Each of three bays in a power shelf needs a guide on the floor and one under the cover, so we use 9,000 a year. A hot-swap module slides between them: 105 mm wide, 71.6 mm high, 350 mm long, 2.7 kg.

Datum: the middle of the guide, on the face that lies on the floor or cover.

- Floor and cover: facing surfaces 85 mm apart. M3 holes at x ±39, y ±162.5; flush screws, 5 mm long, come through 1.5 mm of sheet.
- The module's underside runs 6 mm above the floor, and must stay within 0.75 mm sideways of a fixed pin at the back.
- Room along y: 354 mm between two walls.
- One side of each bay must be closed off from a ribbon cable and the next bay's exhaust.

The module is swapped often, with the fans running.

One part should do for floor and cover, so its holes and runners are symmetrical and it works turned over.

- **Material and process:** 1.52 mm 5052 aluminium, punched with a single bridge tool and folded twice. At 347 mm long, a moulding would need a large tool.
- **Runners:** eight lanced bridges, 70 x 12 mm, rise 4.5 mm and put the module at 6 mm. Screw tips stand only 2 mm above the sheet, so the module clears them. The 45 degree ends stretch the metal about 5% and lead the module up.
- **Sideways:** the lips stand 106.2 mm apart, 0.6 mm a side, inside the 0.75 mm allowed.
- **Wall:** one lip is 12 mm high, the other 42 mm. Two high lips, one from below and one from above, leave a 1 mm slit in the 85 mm gap.
- **Fixing:** four pressed-in nuts.

The model, in CadQuery:

```python
"""Bay guide. The module rides on lanced bridges. The high lips of the lower and upper guide wall its bay off from the ribbon and the next bay."""

import cadquery as cq

T = 1.52  # all aluminium sheet; bent at a radius of one thickness
BEND = 2 * T
CLINCH_HOLE = 4.2
GUIDE_SCREWS = (78, 325)
GUIDE_L, GUIDE_LIP_H, DIVIDER_H, GUIDE_PLAY = 347, 12, 42, 1.2
RUNNER_L, RUNNER_W, RUNNER_H, RUNNER_PITCH = 70, 12, 4.5, 88
RUNNERS = [(x, RUNNER_PITCH * (i - 1.5)) for x in (-22, 22) for i in range(4)]
MODULE_W = 105


def runner(x, y, z):
    """A trapezoid with 45 degree ends, its long side down at z."""
    return (
        cq.Workplane("YZ", origin=(x, y, z))
        .polyline([
            (-RUNNER_L / 2, 0),
            (RUNNER_L / 2, 0),
            (RUNNER_L / 2 - RUNNER_H, RUNNER_H),
            (-RUNNER_L / 2 + RUNNER_H, RUNNER_H),
        ])
        .close()
        .extrude(RUNNER_W / 2, both=True)
    )


half = (MODULE_W + GUIDE_PLAY) / 2 + T
guide = (
    cq.Workplane("XZ")
    .moveTo(-half, DIVIDER_H)
    .lineTo(-half, BEND)
    .tangentArcPoint((-half + BEND, 0), relative=False)
    .lineTo(half - BEND, 0)
    .tangentArcPoint((half, BEND), relative=False)
    .lineTo(half, GUIDE_LIP_H)
    .lineTo(half - T, GUIDE_LIP_H)
    .lineTo(half - T, BEND)
    .tangentArcPoint((half - BEND, T), relative=False)
    .lineTo(-half + BEND, T)
    .tangentArcPoint((-half + T, BEND), relative=False)
    .lineTo(-half + T, DIVIDER_H)
    .close()
    .extrude(GUIDE_L / 2, both=True)
)
for x, y in RUNNERS:
    guide = guide.union(runner(x, y, T)).cut(runner(x, y, 0))

holes = cq.Workplane("XY").rarray(*GUIDE_SCREWS, 2, 2).circle(CLINCH_HOLE / 2).extrude(BEND, both=True)
guide = guide.cut(holes)

result = guide
```
